Two equal gears in a robot's hand stand 128 mm apart and must turn the same way at the same speed. Design the gear that links them, midway on the straight line between their centres.

Both neighbours have module 2, 24 teeth, a 20° pressure angle and a 14 mm face, hardened. The new gear turns on a fixed pin with a 20 x 42 x 12 mm ball bearing. The bearing's inner face lies 1 mm outward from the inner edge of the neighbours' teeth. The outer side is closed by a cover 4 mm beyond the teeth, and the bearing must not walk out toward it. The pocket is 105 mm wide.

The neighbours carry 17.4 N m at peak, in both directions, and turn at up to 1,800 rpm in grease. 1,000 gears a year.

Centres of 64 mm at module 2 leave 64 - 24 = 40 teeth. The gear is then 84 mm over the tips and clears the 105 mm pocket.

Each tooth is bent one way by one neighbour and the other way by the next, with 17.4 / 0.024 = 725 N. On a 14 mm face that is about 66 MPa at the root, modest for 16MnCr5. The teeth are hobbed, then case-hardened to match their mates, and cut with a little play because they aren't ground afterward.

No torque leaves through the middle, so there is no keyway. The bearing's outer ring is pressed into a 42 mm bore, ground after hardening. The bore is 13 mm deep and ends in a 1 mm lip of 38 mm diameter on the cover side. The lip puts the bearing exactly 1 mm in from the inner edge and keeps gear and bearing together. It can't stop the two from walking out along the pin. Rings on the pin do that: at 28 mm outside they pass through the lip, and they fill 4.5 of the 5 mm between the bearing's inner ring and the cover.

The model, in CadQuery:

```python
"""Idler gear."""

import math
import cadquery as cq

TIGHT = 0.02  # mean interference of a bearing's ring, on a ground journal or in a ground or fine-bored seat
MODULE, TEETH, START, END = 2, 40, 0, 14
BEARING_OUTSIDE = 42
BACKLASH = 0.15  # room for the hardening of flanks that are hobbed and not ground


def polar(radius, angle):
    return radius * math.cos(angle), radius * math.sin(angle)


def gap_flank(module, teeth):
    """One flank of a tooth gap that is centred on +x, from the root out past the tip: (radius, angle in radians)."""
    pitch, pressure = module * teeth / 2, math.radians(20)
    base, root = pitch * math.cos(pressure), pitch - 1.25 * module
    tip = pitch + 1.1 * module

    def involute(r):
        a = math.acos(min(base / r, 1))
        return math.tan(a) - a

    half = math.pi / 2 / teeth + BACKLASH / 2 / pitch - involute(pitch)
    return [(r, half + involute(r)) for r in (root, base, (base + tip) / 2, tip)]


def spur_teeth(module, teeth, start, end):
    """The gaps of an involute spur gear; a tooth is centred on +x."""
    flank = gap_flank(module, teeth)
    root, base, middle, tip = [polar(r, a) for r, a in flank]
    far_root, far_base, far_middle, far_tip = [polar(r, -a) for r, a in flank]
    gap = (
        cq.Workplane("XY", origin=(0, 0, start))
        .moveTo(*root)
        .lineTo(*base)
        .threePointArc(middle, tip)
        .threePointArc((flank[-1][0], 0), far_tip)
        .threePointArc(far_middle, far_base)
        .lineTo(*far_root)
        .threePointArc((flank[0][0], 0), root)
        .close()
        .extrude(end - start)
        .val()
    )
    return (
        cq.Workplane("XY")
        .polarArray(0, 180 / teeth, 360, teeth)
        .eachpoint(lambda loc: gap.moved(loc), True)
    )


tip_r = MODULE * (TEETH + 2) / 2
seat_r = (BEARING_OUTSIDE - TIGHT) / 2
lip_r, lip_z = 38 / 2, 13
edge, lip_edge = 0.5, 0.3

# half section of (r, z), with all its outer corners chamfered
blank = (
    cq.Workplane("XZ")
    .polyline(
        [
            (seat_r + edge, START),
            (tip_r - edge, START),
            (tip_r, START + edge),
            (tip_r, END - edge),
            (tip_r - edge, END),
            (lip_r + lip_edge, END),
            (lip_r, END - lip_edge),
            (lip_r, lip_z + lip_edge),
            (lip_r + lip_edge, lip_z),
            (seat_r, lip_z),
            (seat_r, START + edge),
        ]
    )
    .close()
    .revolve(360, (0, 0, 0), (0, 1, 0))
)

result = blank.cut(spur_teeth(MODULE, TEETH, START, END))
```
